The robot arm stands on this piece, which closes the top of its pedestal. Datum: the pedestal's axis, with y toward the back of the cell. Below is a 350 mm square hollow section with a 16 mm wall and 32 mm outside corners. Above is the arm's foot, 330 mm square, held by four M16 screws at x ±130, y ±130 that reach 19 mm below its underside. Two 12 mm dowels at x ±92, y −148 reach 18 mm down. The foot must sit flat, or the arm's base is strained. Loads at the foot: 2.5 kN m overturning, and 2.2 kN m of twist when the arm runs into its stop. The closed pedestal must be able to breathe while it is welded. 120 a year.

Flatness after welding is the hard part, so the plate is laser-cut from S235, welded to the pedestal, and only then faced and drilled for the arm's screws and dowels. It is 23 mm thick when finished, which covers the screws' 19 mm of thread. Overturning loads each of two screws with 2,500 / 0.26 / 2 = 4.8 kN, little for M16.

At 370 by 400 mm it stands out 10 mm and 25 mm beyond the tube, a ledge for the fillet weld. The M16 threads at ±130 mm fall well inside the tube's walls, so they can be tapped right through.

Four 9 mm holes at ±90 mm are drilled and countersunk before the plate is welded on. Long screws through them tie the pedestal, still open below, to the mill's table. Their 22 mm countersinks keep the heads below the face being cut. Once faced, the pedestal is welded down on the cell's frame, which closes it, and the holes let the hot air out. That weld, and the one that joins the main beam to the pedestal's side, can pull the face out of flat again. So the arm is first set down with its screws loose, feelers are tried under the foot beside all four, and any gap is shimmed before they are tightened.

CAD program (build123d, mm):

```python
"""Pedestal plate."""

from build123d import *

CLEARANCE = {3: 3.4, 4: 4.5, 5: 5.5, 6: 6.6, 8: 9, 10: 11, 12: 13.5, 16: 18}


def grid(us, vs):
    return [(u, v) for u in us for v in vs]


def both(size):
    return (-size, size)


FOOT_HOLES = grid(both(130), both(130))
FOOT_DOWELS = grid([148], both(92))
FOOT_DOWEL = 12
PEDESTAL_PLATE = (370, 400)
PEDESTAL_PLATE_T = 23
HOLD_DOWN, HOLD_DOWN_SINK = grid(both(90), both(90)), 22                            # vents of the pedestal, by which its plate is held for facing
PEDESTAL_DOWELS = [(y, -x) for x, y in FOOT_DOWELS]
CUT = Mode.SUBTRACT
BELOW = (Align.CENTER, Align.CENTER, Align.MAX)


def sense(way):
    return -1 if way[0] == "-" else 1


def place(way, level, point=(0, 0)):
    at = list(point)
    at.insert("XYZ".index(way[-1]), level)
    return Vector(*at)


def seat(way, level, point=(0, 0)):
    """A place on a face that looks along way."""
    return Plane(place(way, level, point), x_dir=place(way, 0, (1, 0)), z_dir=place(way, sense(way))).location


def seats(way, level, points):
    return [seat(way, level, point) for point in points]


def across(axis, level):
    """The sketch plane square to an axis."""
    return {"X": Plane.YZ.offset(level), "Y": Plane.XZ.offset(-level), "Z": Plane.XY.offset(level)}[axis]


def outline(points, radius=0):
    """A polygon with rounded corners: one radius for all, or a third number at a point."""
    with BuildSketch() as sketch:
        corners = [p[:2] for p in points]
        clockwise = sum(a[0] * b[1] - a[1] * b[0] for a, b in zip(corners, corners[1:] + corners[:1])) < 0
        Polygon(*(corners[::-1] if clockwise else corners), align=None)
        for p in points:
            if r := (p[2] if len(p) > 2 else radius):
                fillet(sketch.vertices().sort_by_distance((*p[:2], 0))[0], r)
    return sketch.sketch


def oblong(us, vs, radius=0):
    return outline([(us[0], vs[0]), (us[1], vs[0]), (us[1], vs[1]), (us[0], vs[1])], radius)


def prism(sketch, axis, start, end, taper=0, mode=Mode.ADD):
    """Extrudes a sketch along an axis from one level to another."""
    way = place(axis, 1 if end > start else -1)
    faces = [face if face.normal_at().dot(way) > 0 else -face for face in (across(axis, start) * sketch).faces()]
    extrude(faces, amount=abs(end - start), dir=way, taper=taper, mode=mode)


def drilled(places, d, depth):
    with Locations(*places):
        Cylinder(d / 2, depth, align=BELOW, mode=CUT)


def plate(sketch, thick, holes=()):
    """A flat piece from z = 0 up; holes: (points, diameter)."""
    with BuildPart() as part:
        prism(sketch, "Z", 0, thick)
        for points, d in holes:
            drilled(seats("+Z", thick, points), d, thick)
    return part.part


def centred(size, radius):
    return oblong(both(size[0] / 2), both(size[1] / 2), radius)


with BuildPart() as part:
    add(plate(centred(PEDESTAL_PLATE, 6), PEDESTAL_PLATE_T, [(FOOT_HOLES, 16), (PEDESTAL_DOWELS, FOOT_DOWEL)]))
    with Locations(*seats("+Z", PEDESTAL_PLATE_T, HOLD_DOWN)):
        CounterSinkHole(CLEARANCE[8] / 2, HOLD_DOWN_SINK / 2, PEDESTAL_PLATE_T, 90)

result = part.part
```
